- Passes a screw's thrust, 450 N either way, from its bearings into a strut's barrel. It also stops the nut at the short end of the stroke.
- Datum: the plane where the nut must stop; distances run back toward the motor.
- Bearings: two, 12 mm outside and 4 mm wide, from 1 to 9 mm. Only the outer rings may be touched, outside 10 mm diameter.
- A ring, M13 × 0.5, preloads them from behind.
- Barrel: bore 17.5 mm. The guide tube, bore 14 mm, presses from the front at 2.5 mm.
- Motor adapter: bore 15.5 mm; it presses from behind at 10.5 mm.
- Screw, nut and motor must share one axis.
- Greased, sealed space. Annual quantity: 60.

Alignment decides how this is made. The bearing seat, its thread and the pilots are turned in one chucking from 303 stainless, and only the nose's end is finished afterwards.

The flange is 17.46 mm across and 8 mm long, trapped between guide tube and adapter, so the thrust enters the barrel without screws. In front, a 13.97 mm nose centres the guide tube; behind, a 15.47 mm spigot centres the adapter.

The nose's end is the nut's stop. It is also a 1 mm lip with a 10 mm bore, which holds the outer ring and leaves the inner one free. In shear the lip sees 450 / (π × 12 × 1) = 12 MPa. The nose reaches back over the front of the 12 mm seat, and there its wall is about 1 mm. The preload ring's thread is cut at the rear.

The part in FreeCAD (millimetres):

```python
"""Bearing housing. Leads the screw's thrust into the barrel; its nose is the nut's inner stop.

z = 0 is the rear end, toward the motor, and z runs forward; the brief's datum, the nose's end, lies at z = 13.5.
"""

import FreeCAD as App
import Part
from FreeCAD import Vector

SHORTEST = 200
OVERRUN = 1
TUBE_AT = 111
FINE_PITCH = 0.5
SPIGOT = 5.5
ROD_BACK = 83.5
NUT_LONG = 7.5
BEARING_D = 12
BEARING_WIDE = 4
BEARING_OUTER = 10
STOP_AT = SHORTEST - OVERRUN - ROD_BACK - NUT_LONG
LIP = 1
SCREW_AT = STOP_AT - LIP
BEARINGS_AT = SCREW_AT - 2 * BEARING_WIDE
CARTRIDGE_D, HOUSING_NOSE, HOUSING_SPIGOT, HOUSING_STEP = 17.46, 13.97, 15.47, 3
RETAINER_THREAD = 13
RETAINER_LONG = 4.5
HOUSING_AT = BEARINGS_AT - RETAINER_LONG


def corners(outline):
    """The outline's points (radius, 0, z), from the axis and back to it, with its chamfers worked in."""
    plain = [(0, outline[0][1]), *outline, (0, outline[-1][1])]
    points = []
    for k, (d, z, *broken) in enumerate(plain):
        here = Vector(d / 2, 0, z)
        if broken:
            for n in (k - 1, k + 1):
                step = Vector(plain[n][0] / 2, 0, plain[n][1]) - here
                step.normalize()
                points.append(here + step * broken[0])
        else:
            points.append(here)
    return points


def turned(outline):
    """Solid of a turned outline, revolved about z."""
    points = corners(outline)
    half = Part.Face(Part.makePolygon(points + [points[0]]))
    return half.revolve(Vector(0, 0, 0), Vector(0, 0, 1), 360)


def mouth(d, z, lead_in, way):
    """A bore's chamfered mouth at z; way is -1 where the outline begins and 1 where it ends."""
    return [(d, z - way * lead_in), (d + 2 * lead_in, z)][::way]


HOUSING_LONG, HOUSING_SHOULDER = STOP_AT - HOUSING_AT, TUBE_AT - SPIGOT - HOUSING_AT
HOUSING_OUT = [(HOUSING_SPIGOT, 0, 0.3), (HOUSING_SPIGOT, HOUSING_STEP), (CARTRIDGE_D, HOUSING_STEP, 0.1), (CARTRIDGE_D, HOUSING_SHOULDER, 0.1), (HOUSING_NOSE, HOUSING_SHOULDER), (HOUSING_NOSE, HOUSING_LONG, 0.3)]
HOUSING_THREAD_DEEP = RETAINER_LONG - 0.7
HOUSING_IN = [*mouth(RETAINER_THREAD, 0, 0.1, -1), (RETAINER_THREAD, HOUSING_THREAD_DEEP), (RETAINER_THREAD - FINE_PITCH, HOUSING_THREAD_DEEP), (RETAINER_THREAD - FINE_PITCH, RETAINER_LONG),
              (BEARING_D, RETAINER_LONG + 0.25), (BEARING_D, HOUSING_LONG - LIP), (BEARING_OUTER, HOUSING_LONG - LIP), (BEARING_OUTER, HOUSING_LONG)]

result = turned(HOUSING_OUT).cut(turned(HOUSING_IN))
Part.show(result)
```
